This visible cover closes the top of a palm-sized robot's head, 50,000 times a year, and must show no screws. From the neck's axis and the seam with the lower shell, it snaps onto four inner catches 0.85 mm proud, with undersides 2 mm below the seam, at 8 mm to either side (0.2 to 1.8 mm ahead) and 18.2 mm to either side (14.1 to 15.4 mm ahead), and meets the face's frame 22.6 mm ahead in an outline 48 mm wide and 13.8 mm high. There it must hold the frame's two hooks, 6.5 to 11.5 mm to either side. Beside the inner catches the cover must also shut in the head's two 1.5 mm pitch pins, which end 8 mm to either side on a line through the neck's axis, 3.7 mm below the seam. It holds a 12 × 6 mm speaker facing backwards 1.2 mm up, three microphones 6.9 mm behind in the middle and 5.2 mm behind at 6 mm to either side, an 8 × 12 mm touch foil under the crown, and an ornament with 1.7 mm pegs 13.5 mm ahead and 5.5 mm to either side, lit through a hole 18.2 mm ahead and 4.5 mm to the left.

The cover is handled and stroked, so it is moulded in PC-ABS, with a 1.1 mm wall and faces that lean by 1.5° to leave the cavity.

Four loops hang from the roof and snap over the catches. They are about 1 mm thick at the tip and 12 mm long, so bending 0.7 mm strains them about 0.8 %. Each passes its catch by 0.15 mm when the seam is shut, which guarantees the click. A notch in the seam takes a blade, but it frees none of the loops: the catches are square underneath and hold 0.7 mm deep, so prying breaks the cover, and each repair takes a new one.

The speaker has a flat seat behind four 0.9 mm holes. Each microphone has its own post with a 0.8 mm port and a level end 6.55 mm above the seam, so one flat board can serve all three. The foil gets a flat under the curved crown, because stiff copper won't follow a double curve.

A solid seat for the speaker would make the rear wall 2.2 mm thick and leave a sink mark in the visible skin. So a lifter cuts the seat back to the 1.1 mm wall, above the speaker too, and draws 1.5 mm forward under the microphones' posts. Only a rim 0.8 mm wide stays under the speaker's gasket, and a bar 0.8 mm high along the seam, which carries the lip that backs the speaker below it.

The loops meet the 1.1 mm roof 1.25 mm thick, which leaves sink marks too. At 0.66 mm, 60 % of the roof, they would leave hardly any, but would taper to 0.4 mm at the tip. The outside therefore has a fine matt texture, about Ra 1.6 µm, to hide the marks of the loops, rim and bar; it still leaves the cavity at 1.5°. The lower shell's designer is asked for the same texture, so that the two match.

Two ribs at the front edge hold the face's frame. Slides in the mould form the sound holes and the loops' windows, and the gate is hidden behind the face.

The model, in CadQuery:

```python
"""Upper head shell, with a fine matt texture outside. The robot looks along +x, with its left at +y; z starts at the table under its dock, so the seam lies at 62.2."""

import math
import cadquery as cq

WALL = 1.1
SKIN_DRAFT, DRAFT = 1.5, 0.6
BOARD_T = 0.8
LOOP_T = 0.9
SNAP_ROOM = 0.15  # how far a loop has passed its catch when the seam is shut
PITCH_Z = 58.5
PITCH_PIN_D = 1.5
HEAD_SEAM, FACE_X = 62.2, 22.6
HEAD = ((-10.8, 3, 1.6, 1.6, 2.6, 2.6), (-10.65, 6.5, 3.8, 3.6, 3, 3), (-10.2, 9.8, 6.1, 5.9, 3.2, 3.2), (-9, 13.2, 7.8, 7.6, 3.3, 3.3),
        (-7, 15.8, 9.3, 8.9, 3.4, 3.4), (-3.8, 18, 10.7, 10.1, 3.5, 3.5), (0, 19.7, 11.6, 11.1, 3.6, 3.6), (4.3, 21.2, 12.3, 12, 3.7, 3.7),
        (9, 22.5, 12.95, 12.9, 3.8, 3.8), (14, 23.6, 13.55, 13.6, 3.8, 3.8), (18, 24.2, 14.05, 14, 3.8, 3.8), (20.6, 24.3, 14.25, 14.1, 3.8, 3.8),
        (22.6, 24, 14.1, 13.8, 3.8, 3.8), (23.4, 23.8, 13.9, 13.6, 3.8, 3.8))
FACE_Z = 62.2
MOUTH_RIB_X, MOUTH_RIB_Y, MOUTH_RIB_IN = (21.1, 22.05), (6.5, 11.5), 11.6
HEAD_NOTCH_X, HEAD_NOTCH_H = (17.8, 19.8), 0.55
SOUND_D, SOUND_PITCH, SOUND_Z = 0.9, 2, 64.8
MIC_PORTS, MIC_PORT_D = ((-6.9, 0), (-5.2, 6), (-5.2, -6)), 0.8
MIC_SEAT = 68.75
GASKET_T = 0.5
GASKET_SQUEEZE = 0.3
MIC_BOARD_X = (-8.25, -1.4)
FOIL_AT, FOIL_SLOPE, FOIL_SIZE = (4, 0, 72.85), 11.5, (8, 12, 0.1)  # the touch electrode's flat under the crown
SPEAKER_X, SPEAKER_Z, SPEAKER_SIZE = -8.6, 63.4, (12, 6, 2.8)
SEAT_RIM = 0.8  # width of the rim under the speaker's gasket, and height of the bar along the seam
CREST_PEGS = ((13.5, 5.5), (13.5, -5.5))
CREST_PEG_D = 1.7
LIGHT_HOLE = (18.2, 4.5)
CHEEK_OUT = 8
BEAM_X = (14.1, 15.4)
WING_Y = 18.2
HEAD_CATCH_Z, CHEEK_CATCH_X = (60.2, 61.8), (0.2, 1.8)
SOUND_HOLES = [((k - 1.5) * SOUND_PITCH, SOUND_Z) for k in range(4)]
MIC_BOARD_Z = MIC_SEAT - GASKET_T * (1 - GASKET_SQUEEZE) - BOARD_T


def pins(plane, places, d, tip, root):
    """Round bosses or core pins, d across."""
    return cq.Workplane(plane).workplane(offset=tip).pushPoints(places).circle(d / 2).extrude(root - tip)


def rib(plane, u, v, tip, root, draft=DRAFT):
    """A rib or pocket that spans u by v at its tip and grows by the draft toward its root."""
    width, height = abs(u[1] - u[0]), abs(v[1] - v[0])
    more = 2 * (root - tip) * math.tan(math.radians(draft))
    return (
        cq.Workplane(plane)
        .workplane(offset=tip)
        .center(sum(u) / 2, sum(v) / 2)
        .rect(width, height)
        .workplane(offset=root - tip)
        .rect(width + more, height + more)
        .loft(ruled=True)
    )


def block(x, y, z):
    return cq.Workplane("XY", origin=(min(x), min(y), min(z))).box(abs(x[1] - x[0]), abs(y[1] - y[0]), abs(z[1] - z[0]), centered=False)


def about(middle, size):
    return middle - size / 2, middle + size / 2


def sided(side, span):
    return tuple(side * v for v in span)


def arch(half, peak, n):
    """Half a superellipse in XY, from (half, 0) over (0, peak) to (-half, 0). n: 2 an ellipse, 5 nearly square. It leans in by the draft."""
    lean = math.tan(math.radians(SKIN_DRAFT)) * abs(peak)
    rays = [(math.cos(k * math.pi / 16), math.sin(k * math.pi / 16)) for k in range(17)]
    unit = [(c / (r := (abs(c) ** n + abs(s) ** n) ** (1 / n)), s / r) for c, s in rays]
    points = [cq.Vector((half - lean * v) * u, peak * v) for u, v in unit]
    ways = [cq.Vector(-lean, way * peak).normalized() * (abs(peak) * math.pi / 16) for way in (1, -1)]
    return cq.Edge.makeSpline(points, tangents=ways, parameters=list(range(17)), scale=False)


def even(rows, count=24):
    """Rows at even steps, on curves that pass through the given ones and never overshoot them."""
    steps = [math.hypot(b[0] - a[0], max(abs(v - u) for u, v in zip(a[1:4], b[1:4]))) for a, b in zip(rows, rows[1:])]
    rates = [[(v - u) / h for u, v in zip(a, b)] for a, b, h in zip(rows, rows[1:], steps)]
    slopes = [rates[0], *([2 * p * q / (p + q) if p * q > 0 else 0 for p, q in zip(a, b)] for a, b in zip(rates, rates[1:])), rates[-1]]
    out = []
    for i in range(count):
        s, k = i * sum(steps) / (count - 1), 0
        while k < len(steps) - 1 and s > steps[k]:
            s, k = s - steps[k], k + 1
        t, h = s / steps[k], steps[k]
        out.append([(1 + 2 * t) * (1 - t) ** 2 * a + t * (1 - t) ** 2 * h * p + t * t * (3 - 2 * t) * b + t * t * (t - 1) * h * q for a, b, p, q in zip(rows[k], rows[k + 1], slopes[k], slopes[k + 1])])
    return out


def inset(rows, wall):
    """The rows of the surface that lies one wall further in."""
    out = []
    for k, row in enumerate(rows):
        a, b = rows[max(k - 1, 0)], rows[min(k + 1, len(rows) - 1)]
        leans = [math.atan2(b[i] - a[i], b[0] - a[0]) for i in (1, 2, 3)]
        along = wall * math.sin(max(leans, key=abs))
        out.append([row[0] + along, *(row[i + 1] - (wall - along * math.sin(t)) / math.cos(t) for i, t in enumerate(leans)), *row[4:]])
    return out


def skin(rows, wall=0.0, upper=False):
    """A smooth solid through rows (place along x, half width, reach down, reach up, fullness below, above); with wall, the room inside it; upper gives the half above the seam."""
    sections = []
    for place, half, low, high, n_low, n_high in inset(even(rows), wall):
        if upper:
            corners = [(half, 0), (half, -1), (-half, -1), (-half, 0)] if wall else [(half, 0), (-half, 0)]
            lines = [cq.Edge.makeLine(cq.Vector(*p), cq.Vector(*q)) for p, q in zip(corners, corners[1:])]
            edges = [arch(half, high, n_high), *lines]
        else:
            edges = [arch(half, -low, n_low), arch(half, high, n_high)]
        plane = cq.Plane(origin=(place, 0, HEAD_SEAM), xDir=(0, 1, 0), normal=(1, 0, 0))
        sections.append(cq.Wire.assembleEdges(edges).moved(plane.location))
    return cq.Workplane(obj=cq.Solid.makeLoft(sections))


def head_shell():
    return skin(HEAD, 0, True).cut(skin(HEAD, WALL, True))


def mouth_rib(side):
    """The hooks of the face's frame lie behind these."""
    return block(MOUTH_RIB_X, sided(side, MOUTH_RIB_Y), (FACE_Z + MOUTH_RIB_IN, FACE_Z + 16))


def speaker_seat():
    """A rim under the speaker's gasket, closed by a bar along the seam; a lifter cuts all else back to the wall."""
    width, top = SPEAKER_SIZE[0], SPEAKER_Z + SPEAKER_SIZE[1] / 2
    pocket = rib("YZ", about(0, width - 2 * SEAT_RIM), (HEAD_SEAM + SEAT_RIM, top - SEAT_RIM), -11, SPEAKER_X + 0.1)
    return rib("XY", (-12, SPEAKER_X), about(0, width), HEAD_SEAM, top).cut(pocket)


HEAD_LOOPS = ((CHEEK_CATCH_X, CHEEK_OUT), (BEAM_X, WING_Y))


def head_loop_window(span, y, side):
    return block((span[0] - 0.1, span[1] + 0.1), sided(side, (y, y + 1.3)), (HEAD_CATCH_Z[0] - SNAP_ROOM, HEAD_CATCH_Z[1]))


shell = mouth_rib(1).union(mouth_rib(-1)).union(pins("XY", MIC_PORTS, 2.8, MIC_SEAT, 78))
for side in (1, -1):  # the microphone board is bonded to these
    shell = shell.union(rib("XY", (MIC_BOARD_X[1] - 1.4, MIC_BOARD_X[1] - 0.4), sided(side, (1.5, 6.5)), MIC_BOARD_Z + BOARD_T, 78))
for span, y in HEAD_LOOPS:  # snap loops; the inner pair also shuts the pitch pins in
    for side in (1, -1):
        shell = shell.union(rib("XY", (span[0] - 1.1, span[1] + 1.1), sided(side, (y + 0.15, y + 0.25 + LOOP_T)), PITCH_Z - PITCH_PIN_D / 2, 78, 0.5))
foil_flat = (
    cq.Workplane("XY")
    .box(FOIL_SIZE[0] + 0.4, FOIL_SIZE[1] + 0.4, 2, centered=(True, True, False))
    .rotate((0, 0, 0), (0, 1, 0), -FOIL_SLOPE)
    .translate(FOIL_AT)
)
shell = (
    shell.union(foil_flat)
    .union(speaker_seat())
    .intersect(skin(HEAD, WALL / 2))
    .union(head_shell())
    .union(block((SPEAKER_X - 0.9, SPEAKER_X), about(0, SPEAKER_SIZE[0]), (SPEAKER_Z - SPEAKER_SIZE[1] / 2, HEAD_SEAM)))
    .cut(block((FACE_X, FACE_X + 5), (-30, 30), (40, 90)))
    .cut(block(HEAD_NOTCH_X, (-26, -21), (HEAD_SEAM - 1, HEAD_SEAM + HEAD_NOTCH_H)))
    .cut(pins("YZ", SOUND_HOLES, SOUND_D, -12, SPEAKER_X + 0.1))
    .cut(pins("XY", MIC_PORTS, MIC_PORT_D, MIC_SEAT, 78))
    .cut(pins("XY", CREST_PEGS, CREST_PEG_D + 0.08, 73, 78))
    .cut(pins("XY", [LIGHT_HOLE], 2.6, 73, 78))
)
for span, y in HEAD_LOOPS:
    for side in (1, -1):
        shell = shell.cut(head_loop_window(span, y, side))

result = shell
```
